One of these stands under each side of a guide robot's welded steel frame and passes its load into a deck; 600 are needed a year. With x measured sideways from the robot's middle and y backward from the wheels' axle, two 19 mm square tubes stand on it, centred at (100, -118) and (135, 162), and the deck takes M6 screws at (147, -130), (157, -38), (157, 38) and (147, 110). Either tube may press or pull with 250 N when somebody pushes the robot; a battery lifts out past the part, so it must stay beyond x 80 everywhere and beyond x 105 between y -60 and 112, and clear of a 35 mm cable grommet at (98, 140).

The two tubes and four screws don't line up, so a flat plate that joins them all is the direct answer. It is 4.76 mm mild steel, which welds to the tubes, and it is laser cut because the outline is irregular.

The rear tube sits worst, about 52 mm behind its nearest screw. Beside that screw's hole some 33 mm of plate remain: 250 x 52 / (33 x 4.76² / 6) = 104 MPa, less than half the steel's 235.

The inner edge runs at x 120 beside battery and grommet, and steps in to x 85 only at the front tube. Outside, about 9 mm of metal remains beyond the holes at x 157.

The screw holes are plain 6.6 mm, with no thread or countersink, so the same plate turned over serves the other side. A 6 mm hole under each tube lets hot gas out during welding.

CAD program (CadQuery, mm):

```python
"""Frame foot. For the +x side; turned over, it serves the other."""

import math
import cadquery as cq

LEAN = 10  # the torso's front leans back
SCREEN_Y, SCREEN_Z = -91, 821  # middle of the screen's window, on the shell's face
FORMED = 3  # wall of the large vacuum-formed shells
SLOT_Z0 = 212
BACK_Y = 195
GAUGE_14 = 1.9
GAUGE_11 = 3.04
PLATE_T = 4.76
CLEAR = {3: 3.4, 4: 4.5, 5: 5.5, 6: 6.6}  # clearance holes
DECK_TOP = SLOT_Z0 - FORMED
UPPER_Z = DECK_TOP + 30
UPPER_TOP = UPPER_Z + GAUGE_11
ROD_X = 157
ROD_Y = 38
PILLAR_X, PILLAR_YS = 147, (-130, 110)  # the front pair stands ahead of the frame's lower bar, so that a straight driver reaches its screws
TUBE = 19.05
SCREEN_T = 30
GLASS_DEPTH = 12.5
BAR_DEPTH = GLASS_DEPTH + SCREEN_T + GAUGE_14
POST_DEPTH = BAR_DEPTH + 1.5 * TUBE
RIVET_NUT_HEAD = 1
FRONT_POST_X = 100
REAR_POST_X = 135
REAR_BAR_Y = BACK_Y - FORMED - RIVET_NUT_HEAD - TUBE / 2
REAR_POST_Y = REAR_BAR_Y - TUBE
POST_Z0 = UPPER_TOP + PLATE_T
SIDES = (-1, 1)


def sin(degrees):
    return math.sin(math.radians(degrees))


def cos(degrees):
    return math.cos(math.radians(degrees))


def grid(xs, ys):
    return [(x, y) for y in ys for x in xs]


TORSO = cq.Location((0, SCREEN_Y, SCREEN_Z), (90 - LEAN, 0, 0))
RODS = [(side * ROD_X, y) for side in SIDES for y in (-ROD_Y, ROD_Y)]
PILLARS = grid((-PILLAR_X, PILLAR_X), PILLAR_YS)


def post_v(z):
    """Where the front posts' middle line reaches that height."""
    return (z - SCREEN_Z + POST_DEPTH * sin(LEAN)) / cos(LEAN)


POST_Y0 = (TORSO * cq.Location((0, post_v(POST_Z0), -POST_DEPTH))).toTuple()[0][1]

outline = [
    (FRONT_POST_X - 15, POST_Y0 - 15),
    (PILLAR_X + 12, PILLAR_YS[0] - 14),
    (ROD_X + 12, -ROD_Y),
    (ROD_X + 12, ROD_Y),
    (REAR_POST_X + 16, REAR_POST_Y + 14),
    (REAR_POST_X - 15, REAR_POST_Y + 14),
    (REAR_POST_X - 15, POST_Y0 + 70),
    (FRONT_POST_X - 15, POST_Y0 + 15),
]

foot = (
    cq.Workplane("XY")
    .polyline(outline)
    .close()
    .extrude(PLATE_T)
    .edges("|Z")
    .fillet(5)
    .faces(">Z")
    .workplane(origin=(0, 0, 0))
    .pushPoints([at for at in RODS + PILLARS if at[0] > 0])
    .hole(CLEAR[6])
    .pushPoints([(FRONT_POST_X, POST_Y0), (REAR_POST_X, REAR_POST_Y)])
    .hole(6)  # vents for welding
)

result = foot
```
